Design the floor of the switch bay in a battery cabinet, which must also stop the battery modules below it from being pulled right out. It joins two steel walls 290 mm apart, between front covers at 0 and a back panel at 824 mm, and carries about 10 kg of switchgear on brackets spot welded to it at 422 and 519 mm; also a shield (two M5, 90 mm either side of centre, 335 mm back), a signal socket (two M5, 20 mm right, 135 and 165 mm back), and, centred 85 mm left and 150 mm back, a circuit card (four M3, 72 x 52 mm) with its guard (two M5, 104 mm apart front to back). The 30 kg modules pass 20.5 mm below its top surface, and their spring catches, reaching up to 11.5 mm below it, must hook an edge 47 mm back; 1,200 are needed a year, for dry rooms.

The two jobs meet at the front edge, so I settle that first. A flange folds down 16 mm at 38 mm back and returns 9 mm inward, which puts the hooking edge at 47 mm. At that depth the catches overlap it by about 4.5 mm, and the module cases pass about 4.5 mm below.

The sheet is 1.2 mm galvanised steel, laser cut and folded. The return needs a gooseneck punch on the brake. The side flanges, also 16 mm, give the welds to the walls their surface, and a rear flange stiffens the back edge, 18 mm short of the back panel. Corners stay open, so no fold runs into another.

An M5 thread cut in 1.2 mm would have one and a half turns, so the M5 points are clinched nuts and the card stands on clinched standoffs. Every deck gets the whole hole pattern, so one part serves both bays of a cabinet.

CAD program (FreeCAD, mm):

```python
"""Deck."""

import FreeCAD as App
import Part
from FreeCAD import Vector

BAY = 290
M3 = 3
M4 = 4
M5 = 5
M6 = 6
M8 = 8
SEAT = {M3: 4.2, M4: 7.1}  # holes for self-clinching standoffs
NUT_SEAT = {M5: 6.4, M6: 8.75, M8: 10.5}
SHELF_Y = 38
SHELF_L = 768
SHELF_T = 1.2
LIP = 16
LIP_RETURN = 9
SHIELD_Y = 350
SHIELD_SCREWS = [(-90, 15), (90, 15)]
CARD_AT = (-85, 150)
CARD_HOLES = (72, 52)
GUARD_SCREW = 52
LINK_PLUG_AT = (20, CARD_AT[1])
LINK_SCREW = 15


def profile(corners):
    """A face from (point, radius) pairs, all corners square and the first one sharp."""
    first = corners[0][0]
    here = first
    edges = []
    for (before, _), (corner, radius), (after, _) in zip(
        corners, corners[1:], corners[2:] + corners[:1]
    ):
        start = corner + (before - corner).normalize() * radius
        end = corner + (after - corner).normalize() * radius
        edges.append(Part.LineSegment(here, start).toShape())
        if radius:
            centre = start + end - corner
            middle = centre + (corner - centre).normalize() * radius
            edges.append(Part.Arc(start, middle, end).toShape())
        here = end
    edges.append(Part.LineSegment(here, first).toShape())
    return Part.Face(Part.Wire(edges))


def pan(w, front, length, h, t, lip):
    """A sheet under z = 0 with four flanges bent down, and open corners; a lip returns inward from the front flange."""
    r = 2 * t  # outside of a bend with an inner radius of one thickness
    back = front + length
    y = front + 2.5 * t
    sides = profile([
        (Vector(w / 2, y, -h), 0),
        (Vector(w / 2, y, 0), r),
        (Vector(-w / 2, y, 0), r),
        (Vector(-w / 2, y, -h), 0),
        (Vector(-w / 2 + t, y, -h), 0),
        (Vector(-w / 2 + t, y, -t), t),
        (Vector(w / 2 - t, y, -t), t),
        (Vector(w / 2 - t, y, -h), 0),
    ]).extrude(Vector(0, length - 5 * t, 0))
    x = -(w - 5 * t) / 2
    ends = profile([
        (Vector(x, back, -h), 0),
        (Vector(x, back, 0), r),
        (Vector(x, front, 0), r),
        (Vector(x, front, -h), r),
        (Vector(x, front + lip, -h), 0),
        (Vector(x, front + lip, -h + t), 0),
        (Vector(x, front + t, -h + t), t),
        (Vector(x, front + t, -t), t),
        (Vector(x, back - t, -t), t),
        (Vector(x, back - t, -h), 0),
    ]).extrude(Vector(w - 5 * t, 0, 0))
    return sides.fuse(ends).removeSplitter()


CARD_POSTS = [
    (CARD_AT[0] + sx * CARD_HOLES[0] / 2, CARD_AT[1] + sy * CARD_HOLES[1] / 2)
    for sx in (-1, 1)
    for sy in (-1, 1)
]
NUTS = [(x, SHIELD_Y - y) for x, y in SHIELD_SCREWS]
NUTS += [(LINK_PLUG_AT[0], LINK_PLUG_AT[1] + s * LINK_SCREW) for s in (-1, 1)]
NUTS += [(CARD_AT[0], CARD_AT[1] + s * GUARD_SCREW) for s in (-1, 1)]

# Floor of the breaker bay. The catches of the modules below hook its boxed lip
holes = [
    Part.makeCylinder(diameter / 2, SHELF_T, Vector(x, y, -SHELF_T))
    for points, diameter in ((NUTS, NUT_SEAT[M5]), (CARD_POSTS, SEAT[M3]))
    for x, y in points
]
result = pan(BAY, SHELF_Y, SHELF_L, LIP, SHELF_T, LIP_RETURN).cut(holes)
Part.show(result)
```
